Please design the infill for the end frames of a painted chest of drawers. It closes the end and keeps the frame square.

The frame's opening is 354 mm wide and 930 mm high. All four members have a groove 10 mm deep round the opening. The grooves will be cut to suit your thickness, but the rails are 22 mm thick and need at least 7 mm of wood on each side of the groove. The post grooves run 3 mm past the rail grooves, so square corners will fit.

From front to rear, each end must resist 134 N along its top edge. The chest lives in heated bedrooms where humidity changes with the seasons, and the paint must not crack along the edges. There are two in each chest, 4,000 a year.

Seasonal movement settles the material. A solid board 354 mm wide would swell and shrink across the grain, so it would have to float loose in its grooves, show bare edges in winter and brace nothing. MDF moves far less, so it can be glued on all four sides and work as a shear plate.

Stock 6 mm sheet is enough: 134 N over 354 × 6 mm is 0.06 MPa. It also leaves nearly 8 mm of wood on each side of the rails' grooves.

The panel is 372 × 948 mm. That puts 9 mm into every groove and leaves 1 mm at the bottom for glue and sawing error. It is a plain rectangle, sawn to size and painted, with no further machining.

CAD program (FreeCAD, mm):

```python
"""Side panel."""

import FreeCAD as App
import Part
from FreeCAD import Vector

CASE_D = 450
FRONT_POST_D, REAR_POST_D = 40, 56
RAIL_T = 18
WIDE_H, SMALL_H = 203, 170  # drawer openings
WIDE_ROWS = 4
SILL_Z = [RAIL_T + row * (WIDE_H + RAIL_T) for row in range(WIDE_ROWS + 1)]
CASE_H = SILL_Z[-1] + SMALL_H + RAIL_T
REAR_POST_Y = CASE_D - REAR_POST_D
SIDE_L = REAR_POST_Y - FRONT_POST_D
SIDE_RAIL_H = 80
PANEL_T = 6
PANEL_GROOVE = 10
ROOM = 1

panel_l = SIDE_L + 2 * (PANEL_GROOVE - ROOM)
panel_h = CASE_H - 2 * (SIDE_RAIL_H - PANEL_GROOVE + ROOM)

result = Part.makeBox(
    PANEL_T,
    panel_l,
    panel_h,
    Vector(-PANEL_T / 2, -panel_l / 2, -panel_h / 2),
)
Part.show(result)
```
